A 350 g battery is strapped on a quadcopter's flat top plate and must not creep during hard manoeuvres. Provide the grip surface under it.

Datum: frame centre, y forward. The plate is smooth laminate. Between y 23.6 and −18.4 its half-width is 16.8 mm, and two straps pass down beside it there. A cable window starts at y 37.6 on the centre line and widens forward. At the tail the plate has a notch, ending at y −90.6, for the battery lead.

Six screw heads, 6 mm across, stand 0.3 mm proud at (±20.2, 36.5), (±20.2, −31) and (±11, −91.8). They must not touch the battery's soft wrapping.

Batteries are changed many times a day, in dust and damp. 1,500 a year, fitted by hand in seconds.

Silicone keeps its grip when damp and wipes clean, and an adhesive back lets the fitter simply press it on. A flat shape in 1,500 a year suits a steel-rule die.

The screw heads decide the thickness. At 1 mm the pad's face is 0.7 mm above them, so the battery never rests on steel.

The outline follows the plate for 132 mm, from y 43.2 to −89, to give as much contact as possible. It narrows to the plate's 16.8 mm half-width where the straps pass, and bends inward round the four side screws. It stops short of the two tail screws. A notch at the front leaves the cable window open, and one at the tail leaves room for the battery lead. Corners are rounded to 0.8 mm for the die's bent rule.

The part in FreeCAD (millimetres):

```python
"""Battery pad."""

import math

import FreeCAD as App
import Part
from FreeCAD import Vector

PAD_T, SOFT_R = 1, 0.8
BATTERY_PAD = [(0, 37.3), (11.6, 43.2), (16, 41), (16.9, 33.5), (20.3, 31.8), (21.4, 27.4), (16.8, 23.6), (16.8, -18.4), (22, -22.2), (21.3, -25.7),
               (17.3, -27.4), (16.3, -31), (18.6, -35.5), (18.6, -39.3), (17.9, -51), (16.8, -80), (5.6, -89), (2.5, -86.4)]


def both_sides(half):
    """A closed outline from its right half."""
    return [*half, *((-x, y) for x, y in reversed(half) if x)]


def outline(points, radius):
    """The face inside an outline, with its corners rounded."""
    points = [Vector(x, y, 0) for x, y in points]
    arcs = []
    for a, b, c in zip([points[-1], *points], points, [*points[1:], points[0]]):
        to_a = (a - b).normalize()
        to_c = (c - b).normalize()
        half_angle = to_a.getAngle(to_c) / 2
        setback = radius / math.tan(half_angle)
        middle = b + (to_a + to_c).normalize() * (radius / math.sin(half_angle) - radius)
        arcs.append((b + to_a * setback, middle, b + to_c * setback))

    edges = []
    for arc, following in zip(arcs, [*arcs[1:], arcs[0]]):
        edges.append(Part.Arc(*arc).toShape())
        edges.append(Part.LineSegment(arc[2], following[0]).toShape())
    return Part.Face(Part.Wire(edges))


pad = outline(both_sides(BATTERY_PAD), SOFT_R).extrude(Vector(0, 0, PAD_T))

result = pad
Part.show(result)
```
